- Hinge pin on which a robot's wrist swings at the tip of its forearm.
- Datum: middle of the forearm tip, along the pin.
- Forearm tip: 30 mm H7 bore, from −35 to +35 mm. An M10 set screw reaches the pin from above at the middle.
- Two 32006 bearing inner rings, 30 mm bore, sit at 53 to 70 mm on each side, with loose spacers between them and the tip.
- Closed covers begin at 78 mm on each side.
- Load: 1.6 kN across the pin at one bearing, because the wrist's levelling rod pulls from outside that bearing; the other carries less.
- The pin stays still in the forearm; the wrist swings through 95°.
- The pin goes in from one side after the wrist is in place.
- Quantity: 300 a year.

All three seats have the same 30 mm bore and the pin must slide through from one side, so it is a plain cylinder with no shoulder. The spacers do the locating.

Bar of C45 is faced and chamfered on the lathe, then centreless ground to 29.98 mm and blackened. Grinding suits a part with one diameter along its whole length.

It's 138 mm long, so each end stops 1 mm inside the outer face of its bearing ring and 9 mm short of the cover.

Strength isn't in question. The 1.6 kN acts 26.5 mm outside the forearm's face, and 42 N·m on a 30 mm pin gives about 16 MPa.

There is no flat under the set screw, so the pin needs no turning to position. The price is a burr that can make it stiff to pull out.

The model, in CadQuery:

```python
"""Wrist pin."""

import cadquery as cq

FIT = 0.04  # usual play of a pilot or pin in its H7 seat, taken off the shaft; this pin gets half of it
LEAD_IN = 0.5
BEARING_BORE = 30
WRIST_PIN_L = 138

d = BEARING_BORE - FIT / 2

result = (
    cq.Workplane("XY")
    .cylinder(WRIST_PIN_L, d / 2)
    .edges("%CIRCLE")
    .chamfer(LEAD_IN)
)
```
